- Purpose: a small bracket that carries one end of a 15-way D-sub connector beside a square post, in the moving wiring of a wafer robot. Two are used per connector; 480 a year.
- Datum: the point where the lug's own M3 screw enters the post's side face. x points into the post, y toward the plug.
- The post's face runs from y = -5 to 5 mm.
- The back of the connector's flange lies at y = 8 mm. Its M3 jack screw is at x = -8 mm, level with the datum, and has a 10 mm stud that passes through the 1 mm flange.
- The connector's rear shell begins 2.9 mm from the jack screw's centre, toward the other lug. Wires leave between the two lugs.
- Load: the plug is pushed in and pulled out by hand along y, shared by both lugs.
- Clean air, 18 to 28 °C.

The lug turns a corner, from the post's side to the connector's back, so it is an angle of 12 x 12 mm. It is sawn from square 6061 bar and rebated on the mill.

The width is 5.5 mm. Half of that is 2.75 mm, which just clears the connector's shell at 2.9 mm.

The wall behind the connector is 3 mm thick and tapped M3, six turns of thread for the jack screw. The connector then needs no loose nut in the narrow space behind it. The foot is 2 mm thick, with a 3.4 mm hole for the screw into the post.

A push on the plug acts 8 mm off the post's face and tries to lift the foot about its rear edge. I let the foot run 4 mm behind its screw, so the screw is pulled with 8 / 4 = 2 times the lug's share of the push. A foot that ended at 2 mm would double that.

The model, in FreeCAD:

```python
"""Connector lug. An angle from the post to the D-sub's flange; its origin is where its screw enters the post."""

import FreeCAD as App
import Part
from FreeCAD import Vector

CLEAR = {2: 2.4, 3: 3.4, 4: 4.5, 5: 5.5, 6: 6.6}
DSUB_AT = (-13, 9)
STALK = 10
LUG_WIDTH, LUG_FOOT, LUG_WALL, LUG_HEEL, LUG_TIP = 5.5, 2, 3, -4, -12
LUG_SCREW = DSUB_AT[0] + STALK / 2, DSUB_AT[1] - 1
LUG_OUTLINE = [(0, LUG_HEEL), (0, LUG_SCREW[1]), (LUG_TIP, LUG_SCREW[1]), (LUG_TIP, LUG_SCREW[1] - LUG_WALL), (-LUG_FOOT, LUG_SCREW[1] - LUG_WALL), (-LUG_FOOT, LUG_HEEL)]

points = [Vector(x, y, -LUG_WIDTH / 2) for x, y in LUG_OUTLINE]
lug = Part.Face(Part.makePolygon(points + points[:1])).extrude(Vector(0, 0, LUG_WIDTH))
lug = lug.cut(Part.makeCylinder(CLEAR[3] / 2, LUG_FOOT, Vector(0, 0, 0), Vector(-1, 0, 0)))
lug = lug.cut(Part.makeCylinder(3 / 2, LUG_WALL, Vector(*LUG_SCREW, 0), Vector(0, -1, 0)))

result = lug
Part.show(result)
```
